The pilot straps a soft-cased battery, 76 mm long and about 220 g, onto the flat top plate of a racing drone. Something must lie between them, so that the battery neither slides nor rests on screw heads.

Datum: the craft's centre, midway between the four motors, x to the side, y toward the tail. The plate's own middle lies 12.5 mm further aft.

- Button heads, 5.7 mm across and 1.65 mm high, at (±12.5, ±28).
- The strap, 20 mm wide, crosses at y = 0 and goes round plate, pad and battery. The plate is 30.6 mm wide there.
- Cooling windows in the plate start at y = 38.5 and y = -41.5 and stay open.
- Full thrust presses the battery down with 21 N.
- The pad stays on the craft when the battery is changed. 3,000 a year.

Grip and cushioning call for rubber, and a flat pad can be die-cut from adhesive-backed strip, which also fixes it to the plate.

It is 3 mm thick, so the battery sits 3 - 1.65 = 1.35 mm above the screw heads. Full thrust hardly uses that up: 21 N over about 1,950 mm² is 0.011 MPa. The strap's pull adds to this.

The pad is 76 mm long, as long as the battery, and ends 0.5 mm before the nearer window. Its 28 mm width stays inside the plate where the strap goes round.

The four screws would lie under it, so each long edge has two notches, 8 mm long and 5.5 mm deep. They leave 1.15 mm round the heads, and the screws can be undone with the pad in place. Corners have a 1.5 mm radius, which suits a bent steel rule and gives the adhesive no sharp tip to peel from.

The part in CadQuery (millimetres):

```python
"""Battery pad."""

import cadquery as cq

POST_X = 12.5
MID_POST_Y = 28
PAD, PAD_NOTCH, PAD_CORNER, PAD_T = (28, 76), 4, 1.5, 3  # as long as a six-cell battery, which it holds clear of the screw heads

pad = (
    cq.Workplane("XY")
    .rect(*PAD)
    .extrude(PAD_T)
    .faces(">Z")
    .workplane(origin=(0, 0, PAD_T))
    .rarray(2 * POST_X, 2 * MID_POST_Y, 2, 2)
    .rect(2 * PAD_NOTCH, 2 * PAD_NOTCH)
    .cutThruAll()
    .edges("|Z")
    .fillet(PAD_CORNER)
)

result = pad
```
